Needed: the top surface of a drone's port wing panel. 70 a year.

Datum: leading edge at the root; mm aft, and out along the span.
- At the root it runs flush with a boom face of 236 chord, at 573 out with a tip cap of 165 chord whose leading edge is 30 further aft. The section is 11.5% thick with 2.5% camber, straight between the two.
- It is joined to a matching lower surface along both edges, and to a root box (0 to 157 out), ribs at 260, 365 and 470, the tip cap's spigot (8 deep in the skins) and a 6 mm ABS tube that runs inside, behind the leading edge.
- An 8 mm post comes up through it at 51 aft, 6.8 out.
- A 4 mm silicone air hose leaves at 100 aft, 34 out, leaning 45° toward the root.
- Air load on the panel at 3 g: 90 N, about 780 Pa. A spar inside takes the bending.
- Smooth outside; sun, rain, -10 to +40 °C. Low weight matters most.

Since a spar takes the bending, this skin only has to resist twist and hold its shape between ribs under less than 800 Pa. That allows a thin wall over a long piece, which suits vacuum forming. I choose ASA for its resistance to sunlight, at 0.8 mm.

The sheet is drawn into a hollow tool, so the outer face, the one the air sees, copies the tool. The panel is split along its chord line, from the leading edge to the trailing edge. Each half is then shallow and open, and lifts out without an undercut.

Toward the trailing edge the inside runs down to the joint line. The two skins meet there in a solid wedge, which gives the glue some width. At the leading edge they meet edge to edge, on a width of only 0.8 mm; the tube behind it is glued to both skins and backs that joint.

Two holes are drilled afterwards: 8.4 mm for the post, and 4.2 mm for the hose, at the hose's own slant. The post is sealed with the glue that bonds the skin. That glue doesn't stick to a silicone hose, so the hose gets a bead of neutral-cure silicone sealant from outside, once the skin is bonded.

The model, in CadQuery:

```python
"""Upper skin port."""

import math
import cadquery as cq

SKIN = 0.8                     # wall of wing and stabiliser skins
SEAM = 0.09                    # half of the glue line between two formed halves
BOND = 0.18                    # glue line between a skin and what lies inside it
PUSH = 0.2                     # play of a bore that is bonded or pushed on once
SPAN = 1620
INCIDENCE = 3
BOOM_Y = 220
ROOT_FACE = 10.5               # from a boom's middle to its flat wing faces
ROOT_Y = BOOM_Y + ROOT_FACE
PANEL = SPAN / 2 - ROOT_Y
ROOT_CHORD, TIP_CHORD, SWEEP = 236, 164, 30
WING_FOIL = (0.115, 0.025)     # thickness and camber, as parts of the chord
TRAIL = 0.6                    # half of a trailing edge's thickness
TIP_CAP = 6
STUD = (-51, 6)
LOCK_Y = 6.8
LOCK_POST_D = 8
HOSE_D = 4
HOSE_WAY = (-99, 7)
HOSE_KNEE_Y = 46
HOSE_RISE = 62
HOSE_SWAY = 8
FITTING = (-97, 177, 165)
FITTING_LEAN = 45


def steps(start, end, count):
    return [start + (end - start) * k / count for k in range(count + 1)]


def foil_point(foil, u, inset=0.0):
    """(x, z) on the upper face of a four-digit section at the part u of its chord, inset along the normal."""
    lead, chord, thick, camber = foil

    def on(v):
        half = 5 * thick * (0.2969 * v ** 0.5 - 0.126 * v - 0.3516 * v ** 2 + 0.2843 * v ** 3 - 0.1036 * v ** 4)
        mean = camber * (1 - ((v - 0.4) / (0.4 if v < 0.4 else 0.6)) ** 2)
        return lead - v * chord, chord * (mean + half) + TRAIL * v

    (x, z), (x1, z1) = on(u), on(u + 1e-9)
    run = math.hypot(x1 - x, z1 - z)
    return x - inset * (z1 - z) / run, z + inset * (x1 - x) / run


def foil_face(foil, inset=0.0, end=1.0):
    return [foil_point(foil, end * (1 - math.cos(t)), inset) for t in steps(0, math.pi / 2, 14)]


def last_u(holds):
    """The last part of the chord at which a condition holds."""
    u, step = 0.5, 0.25
    for _ in range(16):
        u, step = u + step * holds(u + step), step / 2
    return u


def skin_edge(foil, inset=0.0):
    """The points of the outer or inner line of the skin, from the seam at the leading edge aft."""
    end = last_u(lambda u: foil_point(foil, u, inset)[1] > SEAM) if inset else 1.0
    points = foil_face(foil, inset, end)
    for k in (0, -1) if inset else (0,):
        points[k] = (points[k][0], SEAM)
    return points


def skin_wire(foil, y):
    outer, inner = skin_edge(foil), skin_edge(foil, SKIN)
    return (
        cq.Workplane("XZ", origin=(0, y, 0))
        .spline(outer, parameters=list(range(len(outer))))
        .lineTo(outer[-1][0], SEAM)
        .lineTo(*inner[-1])
        .spline(inner[::-1], parameters=list(range(len(inner))))
        .close()
        .val()
    )


def panel_foil(y):
    return (-SWEEP * y / PANEL, ROOT_CHORD + (TIP_CHORD - ROOT_CHORD) * y / PANEL, *WING_FOIL)


SKIN_ENDS = (BOND, PANEL - TIP_CAP - BOND)
WING_PANEL = cq.Location((20, ROOT_Y, 151), (0, 1, 0), -INCIDENCE)
LEAN = math.radians(FITTING_LEAN)
HOSE_KNEE = cq.Vector(HOSE_WAY[0], HOSE_KNEE_Y, HOSE_WAY[1])
HOSE_CROWN = cq.Vector(*FITTING) + cq.Vector(HOSE_SWAY, HOSE_RISE * math.sin(LEAN), HOSE_RISE * math.cos(LEAN))
SKIN_REACH = 25                # from where a hole in a skin starts inside it to the open air

# The post is sealed in its hole with the skin's glue, the hose with silicone sealant.
post_hole = (
    cq.Workplane("XY", origin=(STUD[0], LOCK_Y, STUD[1]))
    .circle(LOCK_POST_D / 2 + PUSH)
    .extrude(SKIN_REACH)
)
hose_way = cq.Vector(*(WING_PANEL.inverse * cq.Location(HOSE_CROWN)).toTuple()[0]) - HOSE_KNEE
hose_hole = cq.Workplane(obj=cq.Solid.makeCylinder((HOSE_D + PUSH) / 2, SKIN_REACH, HOSE_KNEE, hose_way))

skin = cq.Workplane(obj=cq.Solid.makeLoft([skin_wire(panel_foil(y), y) for y in SKIN_ENDS], True))

result = skin.cut(post_hole).cut(hose_hole)
```
